This part joins a robotic camera head to its mount, standing or hanging, and closes the head's hollow base from below. Heights are from the base drum's foot face.

- Mount: centre hole for a 72 mm spigot, 12 mm deep; four 1/4-20 screws from below on a 96 mm circle, at 45°. The mount's face lies 6.5 mm under the drum's foot.
- Drum: 88 mm across, bore 51 H7. Six M5 threads, 12 deep, on a 60 mm circle, the first at 30°. A 4 mm dowel at radius 31, 0°, stands out 4.5 mm.
- A slip ring, 22 mm across, hangs to 5.4 mm below the foot. Its leads need 10 mm under it to turn back up, within radius 17.
- Loads: 190 N hanging, 38 N m of tipping (24 from the overhanging weight and, at right angles to it, 30 from the tilt drive at its peak), 30 N m of twist.
- Indoor rental use, with frequent remounting.
- 200 a year.

Nearly every surface is round about one axis, so the flange is turned from 6061-T6 bar and then drilled. It is anodised against the wear of remounting.

The spigot is 72 mm across and 11 long, which leaves 1 mm under it in the mount. The flange is 116 mm across and 6.5 thick, giving the 1/4-20 screws five turns of thread. Hanging and tipping together put at most 190/4 + 38/0.106 = 406 N on one screw, so that is ample. A 2 mm register centres the drum's bore, and the dowel sets the angle.

A well, 46 mm across, goes down to a 2 mm floor. That leaves 10.1 mm under the slip ring for its leads. The six M5 heads are sunk 8 mm into the spigot's end, clear of the mount. Their counterbores fit between well and spigot wall, with 1.25 mm left outside.

The part in build123d (millimetres):

```python
"""Base flange, spigot down. z = 0 is the spigot's end; the drum's foot face lies at z = 17.5."""

import math
from typing import NamedTuple
from build123d import *

UP = (0, 0, 1)
DOWN = (0, 0, -1)
ON_FLOOR = (Align.CENTER, Align.CENTER, Align.MIN)
PITCH = {2: 0.4, 3: 0.5, 4: 0.7, 5: 0.8, 6.35: 1.27, 9.525: 0.794}  # metric coarse, 1/4-20 UNC, 3/8-32 UNEF
TAP_DRILL = {2: 1.6, 3: 2.5, 4: 3.3, 5: 4.2, 6.35: 5.1, 9.525: 8.75}
EDGE = 0.5  # chamfer on edges and lead-ins
PLAY = 0.03  # taken off each pilot, whose bore is H7


class Holes(NamedTuple):
    """A set of equal holes. A blind one ends in the drill's point."""

    mouths: list
    facing: tuple
    d: float
    depth: float
    kind: str = "plain"  # or "tapped", "reamed"
    blind: bool = False
    bore: tuple = (0, 0)  # counterbore: across, deep
    sink: float = 0  # countersink, across

    @property
    def drill_d(self):
        return TAP_DRILL[self.d] if self.kind == "tapped" else round(self.d - 0.2, 1) if self.kind == "reamed" else self.d

    @property
    def drill_depth(self):
        return self.depth + self.blind * (2 * PITCH[self.d] if self.kind == "tapped" else 0.7 if self.kind == "reamed" else 0)

    def seats(self, lift=0.0):
        """Where the screws' heads bear, or a place that much further out."""
        return [Location(Plane(Vector(m) + Vector(self.facing) * (lift - self.bore[1]), z_dir=self.facing)) for m in self.mouths]


def polar(r, degrees):
    return (r * math.cos(math.radians(degrees)), r * math.sin(math.radians(degrees)))


def circle(d, count, first=0.0):
    return [polar(d / 2, first + 360 * k / count) for k in range(count)]


def level(points, z):
    return [(x, y, z) for x, y in points]


DOWEL_HOLE = 5.5
DOWEL_SLIP = 4.03
SPIGOT_D, SPIGOT_H = 72, 11
FLANGE_D, FLANGE_T = 116, 6.5
FLANGE_TOP = SPIGOT_H + FLANGE_T
DRUM_BORE = 51
WELL_D, WELL_Z, REGISTER_H = 46, 2, 2  # the slip ring's leads turn in the well
DRUM_BOLTS, DRUM_DOWEL = circle(60, 6, 30), [(31, 0)]
FLANGE_HOLES = Holes(level(DRUM_BOLTS, 0), DOWN, 5.5, FLANGE_TOP, bore=(9.5, 8))
FLANGE_DOWEL_HOLE = Holes(level(DRUM_DOWEL, FLANGE_TOP), UP, DOWEL_SLIP, DOWEL_HOLE, "reamed", True)
MOUNT_THREADS = Holes(level(circle(96, 4, 45), FLANGE_TOP), UP, 6.35, FLANGE_T, "tapped")


def outline(corners):
    """A sketch through corners (x, y) or (x, y, radius)."""
    points = [c[:2] for c in corners]
    turn = sum(a[0] * b[1] - b[0] * a[1] for a, b in zip(points, points[1:] + points[:1]))
    with BuildSketch() as sketch:
        Polygon(*(points if turn > 0 else points[::-1]), align=None)
        for x, y, radius in (c for c in corners if len(c) == 3):
            fillet(sketch.vertices().sort_by_distance((x, y, 0))[0], radius)
    return sketch.sketch


def rod(d, z0, z1, mode=Mode.ADD):
    with Locations((0, 0, z0)):
        Cylinder(d / 2, z1 - z0, align=ON_FLOOR, mode=mode)


def turned(profile, mode=Mode.ADD):
    """Revolves a profile of (diameter, z) about the z axis."""
    return revolve(Plane.XZ * outline([(d / 2, z) for d, z in profile]), Axis.Z, mode=mode)


def drill(*sets):
    for holes in sets:
        mouth, core = holes.bore[0] or holes.sink or holes.d, holes.drill_d if holes.blind else holes.d
        profile = [(0, 0), (mouth, 0)]
        if holes.bore[0]:
            profile += [(mouth, -holes.bore[1]), (holes.d, -holes.bore[1])]
        if holes.sink:
            profile += [(holes.d, (holes.d - mouth) / 2)]
        profile += [(holes.d, -holes.depth)]
        if core < holes.d:
            profile += [(core, -holes.depth), (core, -holes.drill_depth)]
        profile += [(0, -holes.drill_depth - 0.18 * core * holes.blind)]
        cutter = turned(profile, Mode.PRIVATE)
        with Locations(*holes.seats(holes.bore[1])):
            add(cutter, mode=Mode.SUBTRACT)


def rim(part, z):
    """The outer edges of the largest face at that height."""
    return part.faces().filter_by(Plane.XY).filter_by_position(Axis.Z, z - 0.01, z + 0.01).sort_by(SortBy.AREA)[-1].outer_wire().edges()


def seat(d, mouth, bottom):
    """A bore with a lead-in at its mouth."""
    turned([(0, mouth), (d + 2 * EDGE, mouth), (d, mouth + math.copysign(EDGE, bottom - mouth)), (d, bottom), (0, bottom)], Mode.SUBTRACT)


top = FLANGE_TOP + REGISTER_H
with BuildPart() as flange:
    rod(SPIGOT_D, 0, SPIGOT_H)
    rod(FLANGE_D, SPIGOT_H, FLANGE_TOP)
    rod(DRUM_BORE - PLAY, FLANGE_TOP, top)
    chamfer(rim(flange, 0) + rim(flange, SPIGOT_H) + rim(flange, FLANGE_TOP) + rim(flange, top), EDGE)
    seat(WELL_D, top, WELL_Z)
    drill(FLANGE_HOLES, FLANGE_DOWEL_HOLE, MOUNT_THREADS)

result = flange.part
```
